Gear motors on a school robot drive the wheels through rubber bands, and this is the small pulley on the motor's shaft. The large one has a groove 49 mm across at its floor, and we want a reduction of about 7 to 1. The band is flat, 3 × 1 mm, and slips at a pull of about 2.7 N.

Measured from the gearbox's front: the shaft is 3 mm thick and ends at 10 mm, and its last 8 mm have a flat that leaves 2.5 mm. The band runs at 6.8 mm. The motor's housing reaches to 1.85 mm and must not be rubbed. The pulley goes on once, at the works, without glue or gauge, and must stay on. 6,000 a year; tools may have two side slides.

For the ratio I count to the middle of the band: (49 + 1) / 7.1 gives 7, so the groove's floor is 6 mm across. That leaves 1.5 mm of wall round the shaft.

Nothing may need measuring at assembly, so the bore is blind. It is pressed on until the shaft meets its floor, 3.2 mm beyond the band's plane, and then the groove is in line. A 1.5 mm vent lets the air out. The D shape takes the 2.7 × 3.5 = 9.5 N mm of torque, and 0.06 mm of interference on the diameter holds it on. Acetal relaxes under steady strain and loses about half of that grip in time, but the rest still takes tens of newtons to pull off, and the band hardly pulls along the shaft.

The pulley is 9 mm long and starts 0.45 mm clear of the housing. Flanges of 14 mm keep the band in when it slips or is pulled askew. It is moulded with two slides for the groove and a pin for the bore.

The model, in build123d:

```python
"""Motor pulley. z = 0 is the band's plane, 6.8 mm from the gearbox's front; the motor lies at -z."""

from build123d import *

PITCH = 20  # from hole to hole along the robot's beams
BEAM = 10  # square section
LEAD_IN = 0.3
PULLEY_W = 7.3
END_PLAY = 0.4
LONG_SLEEVE = 2 * PULLEY_W + END_PLAY
SPACER_L = 11
SPOOL_D, SPOOL_L, SPOOL_WAIST, SPOOL_FLANGE = 14, 9, 6, 1.2  # the motor's pulley
SPOOL_FLOOR = 3.6  # width of its groove's floor before the corners are rounded
SPOOL_TIGHT, SPOOL_VENT = 0.06, 1.5  # its blind D bore is pressed on until the shaft meets the floor
CASE_L = 46
CASE_WALL = 1.7
CASE_SCREW_IN = 13  # the motor housing's two screw holes, from its inner end
WASHER_T = 0.8
BAND_D = 2
SHAFT_D = 3
SHAFT_L = 10
SHAFT_FLAT = 2.5
FACE = BEAM / 2
RAIL_Y = 2 * PITCH
SLEEVE_Y = RAIL_Y + FACE + SPACER_L + WASHER_T  # inner end of the wheel's sleeve, from the robot's middle
WHEEL_Y = SLEEVE_Y + LONG_SLEEVE / 2  # where a wheel's two pulleys meet
BAND_Y = WHEEL_Y + PULLEY_W / 2
CASE_SCREW_Y = 1.5 * PITCH
CASE_Y = CASE_SCREW_Y - CASE_SCREW_IN + CASE_L  # outer face
MOTOR_IN = CASE_WALL + 0.15  # the gearbox's front seats on the drafted end wall
MOTOR_Y = CASE_Y - MOTOR_IN


def spool_blank():
    rim, waist, end = SPOOL_D / 2, SPOOL_WAIST / 2, SPOOL_L / 2
    with BuildPart() as blank:
        with BuildSketch(Plane.XZ) as section:
            Polygon((0, 0), (waist, 0), (waist, SPOOL_FLOOR / 2), (rim, end - SPOOL_FLANGE), (rim, end), (0, end), align=None)
            fillet(section.vertices().filter_by(lambda v: abs(v.Y - SPOOL_FLOOR / 2) < 0.01), BAND_D / 2)
            mirror(about=Plane.XZ)
        revolve(axis=Axis.Z)
    return blank.part


shaft_end = MOTOR_Y + SHAFT_L - BAND_Y
with BuildPart() as pulley:
    add(spool_blank())
    with BuildSketch(Plane.XY.offset(shaft_end)):
        Circle((SHAFT_D - SPOOL_TIGHT) / 2)
        with Locations((SHAFT_FLAT - (SHAFT_D + SPOOL_TIGHT) / 2, 0)):
            Rectangle(SHAFT_D, SHAFT_D, align=(Align.MIN, Align.CENTER), mode=Mode.SUBTRACT)
    extrude(amount=-SPOOL_L, mode=Mode.SUBTRACT)
    chamfer(pulley.faces().sort_by(Axis.Z)[0].inner_wires()[0].edges(), LEAD_IN)
    Hole(SPOOL_VENT / 2)

result = pulley.part
```
